Each leg of a weighing litter box ends in a load cell, which must be held in place while the ground's push reaches only its button. Heights are above the ground. The cell's frame is 34 mm square with 4 mm corners, 2.5 thick, and lies against the leg's deck at 13.4; its 6 mm button reaches down to 5.4, and its lead leaves at one side. The recess round it is 56 across. Two screw bosses, 45 apart, end at 10.9, and their pilots lean 20° with the leg. A rubber pad, 23 across and 3 thick, goes between part and ground. A foot sees up to 190 N, and the button moves by up to 0.6. Floors are wet and gritty at times. 120,000 are needed a year.

A foot that slides in a guide would stick on grit and spoil the reading. So I hang it in a spring instead, moulded in one piece with the holder.

The rim is a disc 54.8 across and 2 thick, with a nest of 34.4 mm square that clamps the cell's frame to the deck. In its middle sits a cup 24 across, whose 2.4 mm floor touches the button at 5.4. Between them four curved slots, 1.3 wide, leave a ring 2.4 wide and only 1.2 thick. Its bridges are a quarter turn apart, inside and outside, so the cup can tilt both ways and rise, but hardly shift sideways. The load goes straight through the cup into the button.

ABS is springy enough for this small travel. The screw holes are slots of 5.4 x 3.4, so that they draw straight from the mould and still pass a screw leaning 20°. The nest is open at the sides for the lead.

The round recess over the ring, 35.2 across, runs out through the nest's top at 13.1, so that the part draws from a plain mould. If it stopped at 12.1, it would bite 0.4 under the nest's two closed walls and lock them on the core. Below their chamfer the walls are still 1.2 thick there.

The model, in CadQuery:

```python
"""Cell holder. Its rim clamps the cell's frame to the leg. The foot in its middle hangs in a gimbal and bears on the cell's button, so nothing slides."""

import math
import cadquery as cq

WALL = 2.4  # shells
DRAFT, FINE_DRAFT = 1, 0.6  # degrees: walls and posts; screw bosses, ribs and bores
SMALL = 2.9
LEG_SPLAY = 20
PAD_T = 3
LEAD_D = 10
CELL_W = 34
CELL_H = 8
CELL_T = 2.5
CELL_Z = PAD_T + WALL + CELL_H
SKIRT_R = 28
HOLDER_T, HOLDER_PITCH, HOLDER_SEAT_Z = 2, 45, 7.5
FOOT_R, GIMBAL_W, GIMBAL_T, GIMBAL_SLOT = 12, 2.4, 1.2, 1.3  # the foot hangs in a springy ring


def tan(angle):
    return math.tan(math.radians(angle))


def polar(radius, angle):
    return radius * math.cos(math.radians(angle)), radius * math.sin(math.radians(angle))


SIDES = (-1, 1)
HOLDER_Z = CELL_Z - CELL_T - HOLDER_T
SPLAY_COS, SPLAY_SIN = polar(1, LEG_SPLAY)
HOLDER_SEATS = [
    cq.Plane(origin=(0, y * HOLDER_PITCH / 2, HOLDER_SEAT_Z), xDir=(SPLAY_COS, 0, SPLAY_SIN), normal=(SPLAY_SIN, 0, -SPLAY_COS))
    for y in SIDES
]  # on the rim, under the screws' heads and square to the leaning pilots


def peg(d, root, tip, draft=DRAFT, x=0, y=0):
    """A drafted round post down along z, d across at its tip."""
    height = root - tip
    cone = cq.Solid.makeCone(d / 2 + height * tan(draft), d / 2, height, cq.Vector(x, y, root), cq.Vector(0, 0, -1))
    return cq.Workplane(obj=cone)


def foot_cup(wall=0):
    return peg(2 * (FOOT_R - wall), HOLDER_Z + GIMBAL_T + wall, PAD_T + 1.5 * wall, 2)


def arc_slot(radius, start, sweep=156):
    """A round-ended slot through the plate, along an arc about z."""
    r0, r1 = radius - GIMBAL_SLOT / 2, radius + GIMBAL_SLOT / 2
    middle, end = start + sweep / 2, start + sweep
    return (
        cq.Workplane("XY", origin=(0, 0, HOLDER_Z))
        .moveTo(*polar(r1, start))
        .threePointArc(polar(r1, middle), polar(r1, end))
        .tangentArcPoint(polar(r0, end), relative=False)
        .threePointArc(polar(r0, middle), polar(r0, start))
        .tangentArcPoint(polar(r1, start), relative=False)
        .close()
        .extrude(HOLDER_T)
    )


inner, top = FOOT_R + 0.5 + GIMBAL_SLOT / 2, HOLDER_Z + HOLDER_T
outer = inner + GIMBAL_W + GIMBAL_SLOT

# the cell's nest
nest_h = CELL_T - 0.3
opening = (
    cq.Workplane("XY", origin=(0, 0, top))
    .rect(CELL_W + 0.4, CELL_W + 0.4)
    .extrude(nest_h)
    .edges("|Z")
    .fillet(3.9)
)
reach = CELL_W / 2 + 0.5  # between the nest's inner and outer edges
holder = (
    cq.Workplane("XY", origin=(0, 0, top))
    .rect(CELL_W + 3.6, CELL_W + 3.6)
    .extrude(nest_h)
    .edges("|Z")
    .fillet(5.5)
    .cut(opening)
    .faces(">Z")
    .edges(cq.selectors.BoxSelector((-reach, -reach, top), (reach, reach, top + nest_h + 1), boundingbox=True))
    .chamfer(0.6)
)
holder = holder.cut(cq.Workplane("XY").box(60, LEAD_D, 60))  # way for the lead

holder = holder.union(cq.Workplane("XY", origin=(0, 0, HOLDER_Z)).circle(SKIRT_R - 0.6).extrude(HOLDER_T))
holder = holder.cut(
    cq.Workplane("XY", origin=(0, 0, HOLDER_Z + GIMBAL_T))
    .circle(outer + GIMBAL_SLOT / 2 + 0.1)
    .extrude(HOLDER_T + CELL_T)
)  # out through the nest's top, so that the core draws

holder = holder.union(foot_cup())
for seat in HOLDER_SEATS:
    post = peg(8.2, top - 1, PAD_T, x=-0.6, y=seat.origin.y)
    holder = holder.union(post.cut(cq.Workplane(seat).rect(18, 18).extrude(9)))

holder = holder.cut(foot_cup(WALL / 1.5))
bore = cq.Sketch().rect(5.4, SMALL + 0.5).vertices().fillet(1.5)
for seat in HOLDER_SEATS:
    bore_plane = cq.Plane(origin=(-0.6, seat.origin.y, top + 1), xDir=(1, 0, 0), normal=(0, 0, -1))
    holder = holder.cut(cq.Workplane(bore_plane).placeSketch(bore).extrude(top + 1 - PAD_T, taper=FINE_DRAFT))

for radius, start in ((inner, 12), (inner, 192), (outer, 102), (outer, 282)):
    holder = holder.cut(arc_slot(radius, start))

result = holder
```
